Background: a drone's radio has two antennas, one on each side arm. Each needs a holder that stands on the arm's root and protects it.

Heights are from the arm's axis, and distances from the aircraft's centre.

- The root is a skin 43.6 mm in diameter over a 40 mm metal tube with a 1 mm wall.
- The antenna is 23.6 mm in diameter and 21 mm tall. Its base stands at height 28, on a vertical axis at 250 mm.
- Its lead drops into the tube through 7.5 mm holes in skin and tube at 241 mm. A plug of 3.5 mm must pass, and the lead must not touch the holes' edges.
- The root ends at 275 mm, where a screwed collar needs free access.
- The holder must pass 2.4 GHz.
- Outdoors, rain, knocks in handling. 120 a year.

A holder that lets radio through has to be plastic. Saddle, cup and nipple all draw along the post's axis, so a plain two-part mould could form them, but 120 a year wouldn't pay for it. So the holder is printed in PA12 powder and painted.

The foot is a saddle of 21.9 mm radius, 0.1 mm over the skin for adhesive, and 1.7 mm thick. It stays within a 40 mm circle, so it ends at 270 mm, short of the collar. A 4.5 mm fillet joins it to a post 30 mm across.

The 24 mm bore starts at height 28 and leaves a 3 mm wall. The top is at 55 mm, 6 mm above the antenna, so a knock lands on the post first. But with the antenna bonded in, a closed rim would hold rain up to 6 mm deep on the antenna, and water absorbs and reflects 2.4 GHz. So two opposite slots, 4 mm wide, run from the rim down to height 46, where the antenna's rounded top edge begins, and drain the cup to both sides of the arm. The antenna's adhesive seals the bore below them.

At 241 mm a nipple of 7.1 mm reaches down through skin and tube. It locates the post while the adhesive sets, and its 4.5 mm way passes the plug and keeps the lead off the cut metal.

The part in FreeCAD (millimetres):

```python
"""Post. Antenna socket with a saddle for the root. Its origin is on the arm's axis, 250 from the aircraft's centre, and x runs outward."""

import FreeCAD as App
import Part
from FreeCAD import Vector

BOND = 0.1  # glue line on a face, or on a diameter
PLASTIC_PLAY = 0.4
WALL = 1.7
ROOT_D = 43.6
POST_R, POST_D, POST_BORE, POST_TOP, POST_FOOT_D = 250, 30, 24, 55, 40
ANTENNA_Z = 28
SLOT_W, SLOT_Z = 4, 46  # rain slots in the rim
COAX_R = 241
COAX_HOLE = 7.5
COAX_WAY = 4.5
TUBE_D = 40
TUBE_WALL = 1
LEAD_IN = 0.5


def arm_cylinder(radius):
    """Cylinder along the arm, with its seam at the bottom, clear of the post."""
    cylinder = Part.makeCylinder(radius, 2 * POST_FOOT_D, Vector(0, 0, -POST_FOOT_D))
    return cylinder.rotated(Vector(0, 0, 0), Vector(0, 1, 0), 90)


saddle = ROOT_D / 2 + BOND
post = arm_cylinder(saddle + WALL).fuse(Part.makeCylinder(POST_D / 2, POST_TOP))
post = post.makeFillet(4.5, [e for e in post.Edges if isinstance(e.Curve, Part.BSplineCurve)])
post = post.common(Part.makeCylinder(POST_FOOT_D / 2, POST_TOP))
post = post.cut(arm_cylinder(saddle))
post = post.cut(Part.makeCylinder(POST_BORE / 2, POST_TOP, Vector(0, 0, ANTENNA_Z)))

# A nipple locates it, and lines the way of the lead and its plug through shell and tube
coax_x = COAX_R - POST_R
nipple = Part.makeCylinder((COAX_HOLE - PLASTIC_PLAY) / 2, 6, Vector(coax_x, 0, TUBE_D / 2 - 2 * TUBE_WALL))
post = post.fuse(nipple).removeSplitter()
post = post.cut(Part.makeCylinder(COAX_WAY / 2, POST_TOP, Vector(coax_x, 0, 0)))

rim = [e for e in post.Edges if e.CenterOfMass.z > POST_TOP - LEAD_IN]
post = post.makeChamfer(LEAD_IN, rim)

# Two slots drain the cup to both sides of the arm
post = post.cut(Part.makeBox(SLOT_W, 2 * POST_D, POST_TOP, Vector(-SLOT_W / 2, -POST_D, SLOT_Z)))

result = post
Part.show(result)
```
